Folding propeller blades turn on two upright bolts in a hub. A bolt held only at its foot would bend, so its upper end needs support too.

- Datum: rotor axis, at the top of the hub's central post.
- Bolts: 8 mm shoulders, 40 mm either side of the axis. Their heads, 13 mm across, seat 4 mm above the datum.
- Post: 26 × 24 mm, with M4 threads 7 mm either side of the axis on the same line.
- Under the part lie the blades' washers and, on each bolt, a 14 mm spring washer, which it must press down.
- Each blade pulls outward with 5.1 kN at 3600 rpm. Up to 2.8 kN of it reaches this end of the bolt.
- Rain, dust, pesticide mist.
- 4000 a year.

The two blades pull in opposite directions, so the part is a tie between the bolts, and a flat bar is enough. I cut it from 4 mm 6061-T6 plate, which just fills the room under the bolt heads.

It is 28 mm wide with round ends, 108 mm long in all. Beside the bolt hole, (28 − 8.1) × 4 = 80 mm² remains, so 2.8 kN gives 35 MPa. The bolt's shoulder presses on the 3.5 mm of hole below its lead-in with 2800 / (8 × 3.5) = 100 MPa. Both are low for this alloy.

A laser cuts the outline, but the holes are drilled, because a laser's edge is too rough and tapered for a fitted shoulder. The bolt holes are 8.1 mm with a 0.5 mm lead-in, which helps two bolts enter at once. The two M4 holes are 4.5 mm, so that the bolts and not the small screws set the plate's place.

The part in CadQuery (millimetres):

```python
"""Hub plate."""

import cadquery as cq

SIDES = (1, -1)  # left, right
CLEAR = {3: 3.4, 4: 4.5, 5: 5.5, 6: 6.6}
LEAD_IN = 0.5
HUB_BAR = 28
PIVOT_R = 40
PLATE_T = 4
PLATE_SCREW = 7
PIVOT_D = 8

PIVOT_BORE = PIVOT_D + 0.1

plate = (
    cq.Workplane("XY")
    .slot2D(2 * PIVOT_R + HUB_BAR, HUB_BAR)
    .extrude(PLATE_T)
    .faces(">Z")
    .workplane(origin=(0, 0, 0))
    .pushPoints([(s * PIVOT_R, 0) for s in SIDES])
    .cskHole(PIVOT_BORE, PIVOT_BORE + 2 * LEAD_IN, 90)
    .faces(">Z")
    .workplane(origin=(0, 0, 0))
    .pushPoints([(s * PLATE_SCREW, 0) for s in SIDES])
    .hole(CLEAR[4])
)

result = plate
```
